- Front end of a racing quadcopter's round fuselage. It carries the camera unit and comes off by hand for battery changes.
- Datum: the fuselage rim, z forward, angles from +x.
- Fuselage: 90 mm outside, 84 mm bore. Four blind grooves, 11.2 mm wide and 43.7 mm in radius, lie at z -16.5 to -12 and lock after a +15 degree turn at 50, 130, 232 and 322 degrees. The rim has a notch 8.2 mm wide and 6.5 mm deep at 180 degrees, whose floor slopes to 9.25 mm deep at the bore. From the notch back to 159 degrees the rim is relieved inside to 44 mm radius, 8.4 mm deep, for the latch button. A window through the wall at 150 to 170 degrees, z -6 to -2.5, shows an index lug, which enters from the rim by a groove of 43.3 mm radius at 150 to 155 degrees.
- Camera bracket: top face at z 30.5, four M3 screws at 33.5 mm radius, on the diagonals.
- Camera: pivots at z 64.5 and swings 70 degrees from z toward 180 degrees. Its 26.5 mm hood reaches 17 mm from the pivot.
- Loads: 30 N forward from a foam pad on the bracket, centred at x -3, y -15, 250 N there in a fall, 200 N sideways at z 52.
- 200 a year, with no money for moulds.

With no mould money I print it in PA12, upright, so that the spigot comes out round. The wall is 2 mm.

An 18 mm spigot of 83.6 mm diameter enters the bore with 0.2 mm play a side. Its four lugs reach 43.5 mm radius, and ramps on their leading ends draw the nose down against the foam. The pad sits 15 mm off the axis, so at 250 N the lug at 232 degrees bears the most: some 109 N on 7.6 x 1.5 mm, or 9.6 MPa, about a fifth of PA12's strength.

The lock is a printed tongue, 7.6 mm wide and 2.5 mm thick, ending in a button that drops into the rim's notch. Pressing it in by 1.2 mm over about 23 mm of length takes some 5 N, which suits a fingertip.

The camera slot is 29 mm wide, 1.25 mm clear of the hood a side, and runs from the open tip down one flank. Four bosses take heat-set M3 inserts for the bracket, since screws straight into nylon wear with each service.

The model, in CadQuery:

```python
"""Nose cone. The front pad holds it up against the roofs of the bayonet grooves, with its shoulder just off the rim.

The fuselage rim, from which the brief counts z, is at z = 318 here."""

import math
import cadquery as cq

NOSE_SEAM = 318
LENGTH = 400
HULL_R = 45
NOSE_SKIN = [(NOSE_SEAM, HULL_R), (325, HULL_R), (342, 44.4), (355, 42.4), (370, 37.3), (380, 32.4), (390, 26.3), (396, 21.8), (LENGTH, 18)]
WALL = 2
PLAY, SLIDE = 0.2, 0.3  # a side at printed faces: where a piece is pushed in once or bonded, and where it slides
LEAD_IN, SEAM_BREAK = 0.5, 0.3  # chamfer of spigots and bores; edge break at the seams
BOSS_W, BOSS_H, INSERT_D, INSERT_L = 8, 9, 4, 5  # bosses for M3 heat-set inserts
NOSE_BORE_R, NOSE_SPIGOT_L, NOSE_SPIGOT_T = 42, 18, 2.2
NOSE_SPIGOT_R, NOSE_RIM = NOSE_BORE_R - PLAY, NOSE_SEAM - NOSE_SPIGOT_L
LUG_ANGLES, BAYONET_TURN = (50, 130, 232, 322), 15  # unevenly spaced, so that the nose goes on one way only
LUG_W, LUG_R, LUG_Z, LUG_RAMP = 10.6, 43.5, (302, 306), (3, 0.8)
WINDOW_ANGLE, WINDOW_ARC, WINDOW_Z, INDEX_ARC, INDEX_R = 150, 20, (312, 315.5), 4, 43
LATCH_W, LATCH_GAP, BUTTON_Z = 7.6, 0.5, (312, 320.5)
LATCH_T = 2.5
LATCH_ROOT = 339
LATCH_RAMP = (310.6, 313, 1.8)
LINE_Y, LINE_W, LINE_DEPTH = (4, 1.5), 0.6, 0.4  # fine lengthwise seam of the nose
ARM_ANGLES = (225, 315, 45, 135)
PIVOT_Z = 382.5
SLOT_W, SLOT_TILT, SLOT_FROM = 29, 61, 9
MODULE = 1
TEETH = 28
SERVO_Z = PIVOT_Z - MODULE * TEETH
SERVO_W = 12
BRACKET_T = 3.5
BRACKET_SCREW_R = 33.5
BRACKET_Z = SERVO_Z - SERVO_W / 2 - BRACKET_T


def polar(r, angle):
    return r * math.cos(math.radians(angle)), r * math.sin(math.radians(angle))


def block(x, y, z):
    """A box between two x, two y and two z."""
    return cq.Workplane().box(x[1] - x[0], y[1] - y[0], z[1] - z[0], centered=False).translate((x[0], y[0], z[0]))


def both(size):
    return -size / 2, size / 2


def turned(body, angle):
    """A body turned about z."""
    return body.rotate((0, 0, 0), (0, 0, 1), angle)


def ring(inner, outer, z, start, arc):
    """A sector of a ring, between two radii and two heights."""
    points = [(inner, z[0]), (outer, z[0]), (outer, z[1]), (inner, z[1])]
    return turned(cq.Workplane("XZ").polyline(points).close().revolve(arc, (0, 0, 0), (0, 1, 0)), start)


def skin(rows, inset=0):
    """Points (radius, height) of a skin, or of the surface that lies inset behind it."""
    points = []
    for k, (z, r) in enumerate(rows):
        (z0, r0), (z1, r1) = rows[max(k - 1, 0)], rows[min(k + 1, len(rows) - 1)]
        points.append((r - inset * math.hypot(1, (r1 - r0) / (z1 - z0)), z))
    return points


def spindle(points, before=()):
    """A solid of revolution: straight steps, then a smooth curve through the points."""
    first = [*before, points[0]][0]
    return (
        cq.Workplane("XZ")
        .spline(points)
        .polyline([(0, points[-1][1]), (0, first[1]), *before], includeCurrent=True)
        .close()
        .revolve(360, (0, 0, 0), (0, 1, 0))
    )


BRACKET_HOLES = [polar(BRACKET_SCREW_R, angle) for angle in ARM_ANGLES]

shoulder, inner_r = NOSE_SEAM + PLAY, NOSE_SPIGOT_R - NOSE_SPIGOT_T
outer = skin(NOSE_SKIN)
outer[0] = (HULL_R, shoulder + SEAM_BREAK)
spigot = [(NOSE_SPIGOT_R - LEAD_IN, NOSE_RIM), (NOSE_SPIGOT_R, NOSE_RIM + LEAD_IN), (NOSE_SPIGOT_R, shoulder), (HULL_R - SEAM_BREAK, shoulder)]
bore = [(inner_r + LEAD_IN, NOSE_RIM), (inner_r, NOSE_RIM + LEAD_IN), (inner_r, NOSE_SEAM + 2)]
tongue_x, (tip, crest, rise) = (-NOSE_SPIGOT_R + SLIDE, -NOSE_SPIGOT_R + SLIDE + LATCH_T), LATCH_RAMP

# Bosses for the camera bracket, and the latch tongue with its root
boss = block((BRACKET_SCREW_R - BOSS_W / 2, HULL_R), both(BOSS_W), (BRACKET_Z + BRACKET_T, BRACKET_Z + BRACKET_T + BOSS_H))
fittings = block((-HULL_R, tongue_x[1]), both(2 * LATCH_W), (LATCH_ROOT, LATCH_ROOT + 8))
for angle in ARM_ANGLES:
    fittings = fittings.union(turned(boss, angle))
fittings = fittings.intersect(spindle(skin(NOSE_SKIN, WALL / 2)))
fittings = fittings.union(block(tongue_x, both(LATCH_W), (BUTTON_Z[0], LATCH_ROOT)))

# The button's ramp rides over the rim as the nose goes in; its square flank locks the turn
button = (
    cq.Workplane("XZ")
    .polyline([(-HULL_R, crest), (rise - HULL_R, tip), (tongue_x[1], tip), (tongue_x[1], BUTTON_Z[1]), (-HULL_R, BUTTON_Z[1])])
    .close()
    .extrude(LATCH_W / 2, both=True)
    .intersect(ring(inner_r - 2, HULL_R, (NOSE_RIM, BUTTON_Z[1]), 170, 20))
)

# A lug's ramp draws the nose down against the front pad; its chamfered foot finds the groove
(back, lead), (foot, top), (run, drop) = both(LUG_W), LUG_Z, LUG_RAMP
lug = (
    cq.Workplane("YZ", origin=(inner_r, 0, 0))
    .polyline([(back + 1, foot), (lead - 1, foot), (lead, foot + 1), (lead, top - drop), (lead - run, top), (back, top), (back, foot + 1)])
    .close()
    .extrude(HULL_R - inner_r)
    .intersect(ring(NOSE_SPIGOT_R - 1, LUG_R, (NOSE_RIM, NOSE_SEAM), -10, 20))
)

line = (
    cq.Workplane("YZ", origin=(-HULL_R - 1, 0, 0))
    .polyline([(LINE_Y[k] + side * LINE_W / 2, (NOSE_SEAM, PIVOT_Z + 2)[k]) for k, side in ((0, -1), (0, 1), (1, 1), (1, -1))])
    .close()
    .extrude(HULL_R / 2)
    .cut(spindle(skin(NOSE_SKIN, LINE_DEPTH)))
)

shell = spindle(outer, before=spigot).cut(line).cut(spindle(skin(NOSE_SKIN, WALL)[1:], before=bore))

# Camera slot, from the open tip down one side
slot = (
    cq.Workplane(cq.Plane(cq.Location((0, 0, PIVOT_Z), (0, 1, 0), -SLOT_TILT)))
    .workplane(offset=SLOT_FROM)
    .center(SLOT_W / 2, 0)
    .slot2D(2 * SLOT_W, SLOT_W)
    .extrude(HULL_R)
)
shell = shell.cut(slot)

# Bayonet lugs, and the index lug, which carries nothing
for angle in LUG_ANGLES:
    shell = shell.union(turned(lug, angle))
index_from = WINDOW_ANGLE + (WINDOW_ARC + BAYONET_TURN - INDEX_ARC) / 2
shell = shell.union(ring(NOSE_SPIGOT_R - 1, INDEX_R, (WINDOW_Z[0] + LATCH_GAP, WINDOW_Z[1] - LATCH_GAP), index_from, INDEX_ARC))

# Window for the latch
window = both(LATCH_W + 2 * LATCH_GAP)
shell = shell.cut(block((-HULL_R - 1, 2 - inner_r), window, (tip - 1, BUTTON_Z[1] + LATCH_GAP)))
shell = shell.cut(block((tongue_x[0] - 1, 2 - inner_r), window, (tip - 1, NOSE_SEAM + 7)))
shell = shell.union(fittings).union(button)

# Holes for M3 inserts, a little deeper than the insert
insert_holes = (
    cq.Workplane("XY", origin=(0, 0, BRACKET_Z + BRACKET_T))
    .pushPoints(BRACKET_HOLES)
    .circle(INSERT_D / 2)
    .extrude(INSERT_L + 1.5)
)

result = shell.cut(insert_holes)
```
